This gear has an obstacle in its middle. It turns on the same axis as the servo's motor, over a fixed tower 6 mm across that rises 3.0 above the gear's underside (our zero).

An 11-tooth pinion drives it: module 0.3, 20 degrees, shifted out by 0.7, 9.15 mm away, with 0.18 N m at peak. The gear carries a 12-tooth pinion of module 0.3, shift 0.3, on the same axis. That pinion's lower end is at 3.05, and up to 4.6 it is reduced to 4.04 over the tips. It takes on 0.7 N m. Another wheel turns 0.35 below zero. From 1.7 upward, a neighbouring gear leaves only 5.8 mm of radius. Everything runs in grease; 3,000 a year.

To get round the tower, the wheel carries a hollow drum. Its 8 mm bore clears the tower by 1 mm all round, and its roof starts at 3.2, just above the tower's top. The drum is 10 across, inside the 5.8 mm radius left by the neighbour, with a 1 mm wall.

The centres give 50 teeth, shifted inward by 0.7 to suit the pinion. The tooth load is 0.18 / 0.00165 = 109 N. On a 1.3 mm face that is about 700 MPa at the root (form factor 0.4), too much for aluminium, so the piece is case-hardened 16MnCr5. The toothed rim ends at 1.3, below the neighbour.

The roof is 1.4 thick, with a toothed hole broached right through it. The pinion's reduced end is pressed in there, and its teeth carry the torque. Blank and drum are turned, then the rim is hobbed.

The model, in FreeCAD:

```python
"""Second wheel. A wheel under a hollow drum, which stands over the deck's tower."""

import math
import FreeCAD as App
import Part
from FreeCAD import Vector


def polar(r, degrees):
    return Vector(r * math.cos(math.radians(degrees)), r * math.sin(math.radians(degrees)), 0)


PRESSURE_ANGLE, BACKLASH = 20, 0.02  # the backlash comes off each tooth


class Teeth:
    def __init__(self, count, module, shift, stub=0, backlash=BACKLASH):  # shift, and what is taken off the tips, in modules
        self.count, self.module, self.shift, self.stub, self.backlash = count, module, shift, stub, backlash


SECOND_WHEEL = Teeth(50, 0.3, -0.7)
SECOND_PINION = Teeth(12, 0.3, 0.3)
TOOTH_CHAMFER = 0.15
GEAR2_Z, SECOND_WHEEL_H = 26.7, 1.3
DRUM_D, DRUM_Z, DRUM_CHAMFER = 10, 31.3, 0.35
DRUM_BORE_D, DRUM_ROOF = 8, 1.4
SECOND_SPIGOT_D = 4
KEY_DEPTH = 1.2
KEY_GRIP = 0.005


def tip_d(teeth):
    return teeth.module * (teeth.count + 2 + 2 * teeth.shift - 2 * teeth.stub)


def root_d(teeth):
    return teeth.module * (teeth.count - 2.5 + 2 * teeth.shift)


def base_d(teeth):
    return teeth.module * teeth.count * math.cos(math.radians(PRESSURE_ANGLE))


def half_tooth(teeth, r, grown=0):
    """Degrees from the middle of a tooth to its involute flank, at radius r."""
    pressure, rolled = math.radians(PRESSURE_ANGLE), math.acos(min(1, base_d(teeth) / 2 / r))
    thickness = teeth.module * (math.pi / 2 + 2 * teeth.shift * math.tan(pressure)) - teeth.backlash
    return math.degrees(thickness / (teeth.module * teeth.count) + math.tan(pressure) - pressure - math.tan(rolled) + rolled + grown / r)


def toothed(teeth, inner_d=None, outer_d=None, grown=0):
    """Involute teeth between two circles, root and tip if none are given; the first tooth points along +x."""
    low, high = (inner_d or root_d(teeth)) / 2, (outer_d or tip_d(teeth)) / 2
    foot, step = max(low, base_d(teeth) / 2), 360 / teeth.count
    edges = []
    for middle in (k * step for k in range(teeth.count)):
        flank = lambda r, side: polar(r, middle + side * half_tooth(teeth, r, grown))
        if foot > low:
            edges.append(Part.LineSegment(flank(low, -1), flank(foot, -1)).toShape())
        edges.append(Part.Arc(flank(foot, -1), flank((foot + high) / 2, -1), flank(high, -1)).toShape())
        edges.append(Part.Arc(flank(high, -1), polar(high, middle), flank(high, 1)).toShape())
        edges.append(Part.Arc(flank(high, 1), flank((foot + high) / 2, 1), flank(foot, 1)).toShape())
        if foot > low:
            edges.append(Part.LineSegment(flank(foot, 1), flank(low, 1)).toShape())
        edges.append(Part.Arc(flank(low, 1), polar(low, middle + step / 2), polar(low, middle + step - half_tooth(teeth, low, grown))).toShape())
    return Part.Face(Part.Wire(edges))


def key_hole(pinion, spigot_d):
    """The toothed hole of a wheel: tight on the tips and flanks of its pinion's spigot."""
    return toothed(pinion, spigot_d - 2 * KEY_DEPTH * pinion.module, spigot_d, -KEY_GRIP)


def half_section(*points):
    """Half of a turned piece, as (diameter, z) corners."""
    corners = [Vector(d / 2, 0, z) for d, z in points]
    return Part.Face(Part.makePolygon(corners + corners[:1]))


def wheel_rim(teeth, low, high, c=TOOTH_CHAMFER):
    return [(tip_d(teeth) - 2 * c, low), (tip_d(teeth), low + c), (tip_d(teeth), high - c), (tip_d(teeth) - 2 * c, high)]


def tooth_gaps(teeth, height):
    """What the hob takes from a blank."""
    disc = Part.makeCylinder(tip_d(teeth) / 2 + 2 * teeth.module, height)
    return disc.cut(toothed(teeth, outer_d=tip_d(teeth) + teeth.module / 10).extrude(Vector(0, 0, height)))


top, c = DRUM_Z - GEAR2_Z, DRUM_CHAMFER
section = half_section(
    (0, top - DRUM_ROOF), (DRUM_BORE_D, top - DRUM_ROOF), (DRUM_BORE_D, 0), *wheel_rim(SECOND_WHEEL, 0, SECOND_WHEEL_H),
    (DRUM_D, SECOND_WHEEL_H), (DRUM_D, top - c), (DRUM_D - 2 * c, top), (0, top))
section.rotate(Vector(0, 0, 0), Vector(0, 0, 1), 180 / SECOND_WHEEL.count)  # the seam falls in a gap, not on a tooth
wheel = section.revolve(Vector(0, 0, 0), Vector(0, 0, 1), 360)
wheel = wheel.cut(tooth_gaps(SECOND_WHEEL, SECOND_WHEEL_H))
wheel = wheel.cut(key_hole(SECOND_PINION, SECOND_SPIGOT_D).extrude(Vector(0, 0, top)))

result = wheel
Part.show(result)
```
